Each snow-blade actuator ends in an eye 12 mm wide, held by an M8 bolt between two lugs on the blade's back. Design the lug.

Datum is the blade's lower fold, on the front face of its 3 mm sheet. Measure along the middle strip, and square to it towards the rear. The bolt is 15 mm below the fold and 74 mm behind the face. A 30 mm square stiffener tube lies on the strip's back, its lower side 35 mm above the fold. Below the fold the sheet turns 20° forward and runs on for 64 mm.

When the plough strikes with one corner, a single actuator may pull 3,780 N, so count on 1,890 N per lug, backwards and up towards the tube at about 45°. Yearly quantity 1,200; salt spray is certain.

The pull tries to tear the lug off a 3 mm sheet, so the lug must hand it to the tube. I shape its root to fit both: it butts against the tube's lower side, follows the sheet down to the fold, and runs on for 32 mm behind the lowest strip. Welded along all three, it also stiffens the fold.

It is laser-cut S235, 4 mm thick, as all its shape lies in one plane. Level with the tube's rear face it is still 64 mm deep, and bends there at only some 30 MPa.

The eye has a 13 mm radius round an 8.3 mm hole. The two sides of the hole leave 2 × 8.85 × 4 = 71 mm², so 1,890 N stretches them at 27 MPa. The bolt presses on the hole with 1,890/(8 × 4) = 59 MPa.

CAD program (CadQuery, mm):

```python
"""Blade lug. Welded to the sheet across its lowest fold, and to the stiffener tube, which takes the actuator's pull.

Drawn in the machine's side view, X forward and Y up. The brief's datum, the lower fold on the sheet's front face, is at (642.8, 231.0), and the middle strip slopes 57 degrees down towards +X.
"""

from math import cos, radians, sin, tan
import cadquery as cq

PLATE = 4
STUB = 30
BLADE_T = 3
BLADE_TOP, BLADE_FACETS = (569, 393), [(90, -74), (90, -57), (64, -37)]  # length and slope of each facet
STIFFENER_AT = 40
LUG_TOE = 32
BLADE_RAM_PIN = (445, 283)
BLADE_RAM_L = 178
BLADE_RAM_SLOPE = -36


def polar(r, angle, centre=(0, 0)):
    return centre[0] + r * cos(radians(angle)), centre[1] + r * sin(radians(angle))


BLADE_LINE = [BLADE_TOP]
for length, slope in BLADE_FACETS:
    BLADE_LINE.append(polar(length, slope, BLADE_LINE[-1]))
BLADE_RAM_END = polar(BLADE_RAM_L, BLADE_RAM_SLOPE, BLADE_RAM_PIN)


def on_facet(k, along, out=0):
    """A point so far down facet k, and so far in front of its face."""
    return polar(out, BLADE_FACETS[k][1] + 90, polar(along, BLADE_FACETS[k][1], BLADE_LINE[k]))


def blade_back(k):
    """Where the back of facet k meets that of the one above."""
    return on_facet(k, -BLADE_T * tan(radians(BLADE_FACETS[k][1] - BLADE_FACETS[k - 1][1]) / 2), -BLADE_T)


def stiffener_notch():
    near, far, deep = STIFFENER_AT - STUB / 2 - 0.15, STIFFENER_AT + STUB / 2 + 0.15, -BLADE_T - STUB - 0.1
    return [on_facet(1, far, -BLADE_T), on_facet(1, far, deep), on_facet(1, near, deep), on_facet(1, near, -BLADE_T)]


x, z = BLADE_RAM_END
outline = [polar(13, -70, (x, z)), on_facet(2, LUG_TOE, -BLADE_T), blade_back(2), *stiffener_notch()[:2], polar(13, 125, (x, z))]

boss = cq.Workplane("XY").center(x, z).circle(13).extrude(PLATE / 2, both=True)
pin_hole = cq.Workplane("XY").center(x, z).circle(8.3 / 2).extrude(PLATE, both=True)

result = (
    cq.Workplane("XY")
    .polyline(outline)
    .close()
    .extrude(PLATE / 2, both=True)
    .union(boss)
    .cut(pin_hole)
)
```
